Design one gear that serves as both middle stages of a robot vacuum's wheel drive. Each stage must slow the motion by 3.75 to 1.

It turns on a fixed 2 mm ground steel pin between two bosses whose faces are 9.8 mm apart. Measured from the lower face:
- The driving pinion has 12 teeth, module 0.6, profile shift +0.3. It stands 17.1 mm away and covers the heights from 0 to 4.5.
- The driven wheel has 45 teeth, shift -0.3, also 17.1 mm away. It lies between 4.85 and 9.45 at most.
- A 5 mm boss stands 17.1 mm away beside the lower half.

The faster of the two turns at 1,200 rpm. A jammed wheel puts about 26 N on the slower one's output teeth, over 4.6 mm of face. There may be fine dust, and nobody will oil it again. We need 200,000 a year.

Both stages have the same centres and nearly the same heights, so one compound gear fits both: 45 teeth below, 12 above, module 0.6. The wheel is 4 mm wide and the pinion 5.5. Together they take 9.5 of the 9.8 mm between the bosses.

The pinion decides the strength. A shift of +0.3 thickens its roots, and the wheel has -0.3 to keep the centre distance. With sharp corners at the roots, where a pinion tooth is only 0.94 mm thick, its form factor would be about 0.23, and 26 N would give 26 / (4.6 × 0.6 × 0.23) = 41 MPa. A sharp notch can double that, past the 65 MPa or so at which acetal yields. So every tooth root has a radius of 0.2 mm, which still clears the mating tips. The form factor is then about 0.28 and the stress 26 / (4.6 × 0.6 × 0.28) = 34 MPa. Even a rounded root concentrates that about 1.4 times, to some 48 MPa, which acetal bears in an occasional jam. Acetal also runs dry on a steel pin; the bore is 2.1 mm.

The wheel's tip radius is 13.9 mm, which clears the neighbouring boss. Its middle is thinned to a 2.2 mm web, so that thick plastic doesn't sink and pull the teeth out of round. At 200,000 a year it is moulded with finished teeth.

The model, in CadQuery:

```python
"""Wheel gear."""

import math
import cadquery as cq

SIDES = (-1, 1)  # left, right
PIN_D = 2
BACKLASH = 0.06  # off each tooth
ROOT_R = 0.2  # rounds every tooth's root: a sharp one could yield when the wheel jams
WHEEL_GEARS = (0.6, 12, 45, 0.3)  # module, pinion, wheel, profile shift
WHEEL_FACES = (4, 5.5)
LEAD_IN = 0.3


def polar(radius, angle, x=0):
    return x + radius * math.cos(math.radians(angle)), radius * math.sin(math.radians(angle))


def teeth(z, module, count, shift):
    """Outline of a 20 degree involute gear, a tooth on +x; each flank is an arc through three of its points, and its roots are rounded."""
    pressure = math.radians(20)
    pitch = module * count / 2
    base, tip, root = pitch * math.cos(pressure), pitch + module * (1 + shift), pitch - module * (1.25 - shift)
    start = max(base, root + 1.25 * ROOT_R)  # below this a flank is straight, with room for the root's radius
    middle = (start + tip) / 2

    def point(radius, tooth, flank):
        roll = math.acos(min(base / radius, 1))
        half = (module * (math.pi / 2 + 2 * shift * math.tan(pressure)) - BACKLASH) / (2 * pitch) + math.tan(pressure) - pressure - math.tan(roll) + roll
        return polar(radius, 360 * tooth / count + flank * math.degrees(half))

    def rounding(tooth, flank):
        """Ends and middle of the arc between a flank and the floor of the gap beside it."""
        corner = cq.Vector(point(root, tooth, flank))
        up, along = [(cq.Vector(end) - corner).normalized() for end in (point(start, tooth, flank), point(root, tooth + flank, -flank))]
        half = math.acos(up.dot(along)) / 2
        reach = ROOT_R / math.tan(half)
        arc = corner + up * reach, corner + (up + along).normalized() * (ROOT_R / math.sin(half) - ROOT_R), corner + along * reach
        return [(p.x, p.y) for p in arc]

    outline = cq.Workplane("XY", origin=(0, 0, z)).moveTo(*rounding(0, -1)[2])
    for k in range(count):
        right, left = [rounding(k, flank) for flank in SIDES]
        outline = (
            outline.threePointArc(right[1], right[0])
            .lineTo(*point(start, k, -1))
            .threePointArc(point(middle, k, -1), point(tip, k, -1))
            .lineTo(*point(tip, k, 1))
            .threePointArc(point(middle, k, 1), point(start, k, 1))
            .lineTo(*left[0])
            .threePointArc(left[1], left[2])
            .lineTo(*rounding(k + 1, -1)[2])
        )
    return outline.close()


module, pinion, wheel, shift = WHEEL_GEARS
wide, narrow = WHEEL_FACES

groove = (
    cq.Workplane("XY", origin=(0, 0, wide * 0.55))
    .circle(module * (wheel / 2 - 4))
    .circle(module * (pinion / 2 + 2))
    .extrude(wide * 0.45)
)

result = (
    teeth(0, module, wheel, -shift)
    .extrude(wide)
    .cut(groove)
    .union(teeth(wide, module, pinion, shift).extrude(narrow))
    .faces("<Z")
    .workplane(origin=(0, 0, 0))
    .cskHole(PIN_D + 0.1, PIN_D + 0.1 + 2 * LEAD_IN, 90)
)
```
